- Three of these a year tie together the two side hoops of an underwater vehicle's cage.
- Each meets two parallel tubes, 25 mm outside diameter, whose axes are 330 mm apart. It crosses both at right angles, and the axes meet.
- The two at the stern also hold the ends of an upright 25 mm post at their middles. At the upper one the post passes on the pull of the tether, up to 430 N fore and aft.
- A cable is tied to the one at the brow.
- Sea water to 20 m; the frame is handled on deck and slung from a crane.

The worst load is 430 N at mid-span. Taken as a simple beam, that is 430 x 0.33 / 4 = 35 N m. A 25 x 2 mm tube has a section modulus of 770 mm³, so it sees 46 MPa, against about 110 MPa for 6061 next to a weld. The same outside diameter as the hoops lets one notch cutter serve every joint.

The tube is sawn 317 mm long, so each end stops 6.5 mm short of the hoop's axis. Then each end is notched to a 12.5 mm radius. A full fishmouth would run out to feather edges that burn away under the torch. Cut short, the lips stay blunt, and the weld fills the gap at the flanks. Both notches face the same way, so the bar can be turned end for end.

CAD program (build123d, mm):

```python
"""Crossbar."""

from build123d import *

TUBE_D = 25
TUBE_WALL = 2
TUBE_R = TUBE_D / 2
NOTCH_TRIM = 6.5  # a notched tube is sawn this far short of the axis that it meets
CAGE_X = 165
UP = (0, 0, 1)


def tube_stock(x0, x1):
    with BuildSketch(Plane.YZ.offset(x0)) as section:
        Circle(TUBE_R)
        Circle(TUBE_R - TUBE_WALL, mode=Mode.SUBTRACT)
    extrude(section.sketch, x1 - x0)


def notch(at, along):
    with Locations(Plane(at, z_dir=along)):
        Cylinder(TUBE_R, 4 * TUBE_D, rotation=(0, 0, 17), mode=Mode.SUBTRACT)


length = 2 * CAGE_X
along = UP
far = None

with BuildPart() as part:
    tube_stock(NOTCH_TRIM, length - NOTCH_TRIM)
    notch((0, 0, 0), along)
    notch((length, 0, 0), far or along)

result = part.part
```
